Where a drone's boom folds through 90°, three flexible leads pass the hinge between two metal ears, and this part gives them a smooth round path about the hinge's axis. It is fixed to the boom and turns with it round a standing 12 mm pin, in a fork 20 mm wide, where the edge of the opening that leads on into the boom comes within 17.9 mm of that axis. Two leads are 4.5 mm thick and one 2.5 mm; they lie one above another and may not be bent to a centreline radius under three diameters. Rain reaches the place, the drone is folded by hand, and 40 pieces a year are wanted.

Three diameters of the thicker lead is 13.5 mm. A barrel 24 mm across puts that lead's centre at 12 + 2.25 = 14.25 mm, whereas a 20 mm barrel would bend it to 12.25 mm.

Flanges 34 mm across stand 5 mm above the barrel. They cover the full thickness of a lead and keep it off the ears' edges, and they still clear the edge of the opening by 0.9 mm. Between them are 16.8 mm for a stack of 11.5 mm, so the leads can slide.

The drum is 19.8 mm high, which leaves a thin bond line to each ear. Its 12.6 mm bore stays clear of the pin.

I print it in PA12 powder, which is smooth enough for silicone leads and insulates. The barrel is hollow with a 2 mm wall, and loose powder comes out through the bore.

The model, in CadQuery:

```python
"""Lead drum."""

import cadquery as cq

GLUE = 0.2
PIN_D = 12
WALL = 2
FORK_W = 20
DRUM_D = 24
DRUM_FLANGE_D = 34
DRUM_FLANGE = 1.5


def half_section(*points):
    """Half of a round piece's section, as (radius, height), to revolve about Z."""
    return cq.Workplane("XZ").polyline(points).close()


bore, r, flange, half = PIN_D / 2 + 0.3, DRUM_D / 2, DRUM_FLANGE_D / 2, (FORK_W - GLUE) / 2
side = [(r - WALL, half - DRUM_FLANGE), (bore, half - DRUM_FLANGE), (bore, half), (flange, half), (flange, half - 1), (r, half - DRUM_FLANGE)]

result = half_section(*side, *[(x, -z) for x, z in side[::-1]]).revolve(360, (0, 0, 0), (0, 1, 0))
```
